The right hip of a small walking robot rolls on a front-to-back axis. A metal strap turns there with the leg, and this cover dresses it. Measure outward, up and back from the roll axis, at the middle of the strap's fork.

Requirements:

- The strap's outer face is 15.5 mm outward, 21 mm high about the axis, and runs from 12.5 mm in front to 16.5 mm behind. It has M3 threads 5 mm in front and 5 mm behind, at axis height.
- A bright cap, 24.5 mm across, sits on the fork's front and stays visible.
- The hip servo sits in the fork but stays with the pelvis. Its body, 22 mm deep and centred on the axis, runs inward from there and rises 12°. With the plates on its faces it measures 24 mm from front to back.
- The pelvis's sloping underside passes 21 mm from the axis, above and inward. The hip rolls 20° in and 40° out.
- The leg's pitch axis lies 30 mm below and 6.5 mm in front; the thigh's top edge sweeps 18 mm about it.
- The cover must bear knocks from the side, in handling and when the 2.1 kg robot falls.
- It must come off from outside. 100 a year.

Two sweeps limit the outside. Towards the pelvis, the cover's crown stays about 20 mm from the roll axis, inside the 21 available. Underneath, a cylindrical cut of 19.2 mm radius about the pitch axis clears the thigh by 1.2 mm.

Two M3 screws go in from outside. A solid rib, 9 mm high, runs across the cover at their height, and their heads clamp 2 mm of it on the strap. A knock at that height goes through the rib straight into metal. Above and below the rib the cover is pocketed, with a 1.4 mm skin, to save weight.

A 25.5 mm bore leaves 0.5 mm all round the bright cap. Behind it, the inside is cut to the strap with 0.3 mm of play. Above the strap it slants away from the hip servo, and clears it by 1.3 mm with the leg rolled 40° out.

The pockets, cross bores and curved cuts point in several directions. PA12 powder printing makes them together; the cover is then painted.

CAD program (build123d, mm):

```python
"""Right hip cover."""

from functools import cache
from build123d import *

HIP_DROP, HIP_OUT, HIP_AHEAD = 30, 8, 6.5  # from the roll axis to the pitch axis
SPAN = 21  # over horn and idler
SHEET = 2
CHEEK_R = 10.5
FORK_PLAY = 0.04
FORK = SPAN + FORK_PLAY
YOKE_W = FORK + 2 * SHEET
YOKE_HOLES = [(0, -5), (0, 5)]
M3_CLEAR = 3.4
STRAP_W = 15
STRAP_OUT, COVER_SEAT = HIP_OUT + STRAP_W / 2, 2  # from the roll axis to the strap's outer face; what its screws hold of the hip cover
HIP_CAP = (24.5, 4, 1.3)
THICK_SKIN = 1.4
PLAY = 0.3
BIG_HEAD = 6.2
HIP_COVER = [(-6.6, -15, 15.7), (0.8, -15, 20.2), (5.8, -14.8, 19.4), (20.5, -12.5, 10.9), (24.2, -12.5, -11.4), (13.5, -17, 7.8), (13.5, -17, -5.1), (6, -15.5, -11.2), (-3, -15.8, 11.5),
             (-6.6, 17, 15.7), (0.8, 17, 20.2), (5.8, 16.8, 19.4), (20.5, 14.5, 10.9), (24.2, 16, -12.6), (13.5, 19, 7.8), (13.5, 19, -5.1), (6, 17.5, -12.6), (-3, 17.8, 11.5)]
COVER_POCKETS = [(-9.4, -4.5), (4.5, 20)]
THIGH_SWING_R = 19.2
CUT = Mode.SUBTRACT


def block(x, y, z):
    """A box between two values each of x, y and z."""
    return Solid.make_box(abs(x[1] - x[0]), abs(y[1] - y[0]), abs(z[1] - z[0]), Plane((min(x), min(y), min(z))))


def rods(d, points, y0, y1):
    """Round bars along y, through points (x, z)."""
    return [Solid.make_cylinder(d / 2, abs(y1 - y0), Plane((x, min(y0, y1), z), z_dir=(0, 1, 0))) for x, z in points]


def drum(r, x0, x1, y=0, z=0):
    """A round bar along x."""
    return Solid.make_cylinder(r, x1 - x0, Plane((x0, y, z), z_dir=(1, 0, 0)))


def prism_y(outline, y0, y1):
    return Solid.extrude(Face(Wire.make_polygon([(x, y0, z) for x, z in outline])), (0, y1 - y0, 0))


@cache
def convex(corners, wall):
    with BuildPart() as body:
        ConvexPolyhedron(corners)
        if wall:
            for facet in [Plane(face) for face in body.faces()]:
                split(bisect_by=facet.offset(-wall), keep=Keep.BOTTOM)
    return body.part


def faceted(corners, wall=0):
    """The convex body between corners; with wall, the room inside it."""
    return convex(tuple(corners), wall)


@cache
def make_left_hip_cover():
    with BuildPart() as pockets:  # over and under the rib of its screws
        add([block((0, 30), (-FORK / 2, YOKE_W / 2), z) for z in COVER_POCKETS])
        add(faceted(HIP_COVER, THICK_SKIN), mode=Mode.INTERSECT)
    with BuildPart() as part:
        add(faceted(HIP_COVER))
        add(pockets.part, mode=CUT)
        add(rods(HIP_CAP[0] + 1, [(0, 0)], -30, 30), mode=CUT)
        add(prism_y([(STRAP_OUT, -20), (STRAP_OUT, CHEEK_R + PLAY), (7.2, CHEEK_R + PLAY), (-2, 22.5), (-20, 22.5), (-20, -20)], -YOKE_W / 2 - PLAY, YOKE_W / 2 + PLAY), mode=CUT)
        add(block((-20, STRAP_OUT), (0, 30), (-20, CHEEK_R + PLAY)), mode=CUT)  # the hip strap
        add(drum(THIGH_SWING_R, -10, 30, -HIP_AHEAD, -HIP_DROP), mode=CUT)  # the thigh's upper edge swings here
        for _, y in YOKE_HOLES:
            add([drum(M3_CLEAR / 2, STRAP_OUT, 30, y), drum(BIG_HEAD / 2, STRAP_OUT + COVER_SEAT, 30, y)], mode=CUT)  # its two screws
    return part.part


left = make_left_hip_cover()

with BuildPart() as right:
    add(left)
    mirror(about=Plane.YZ, mode=Mode.REPLACE)

result = right.part
```
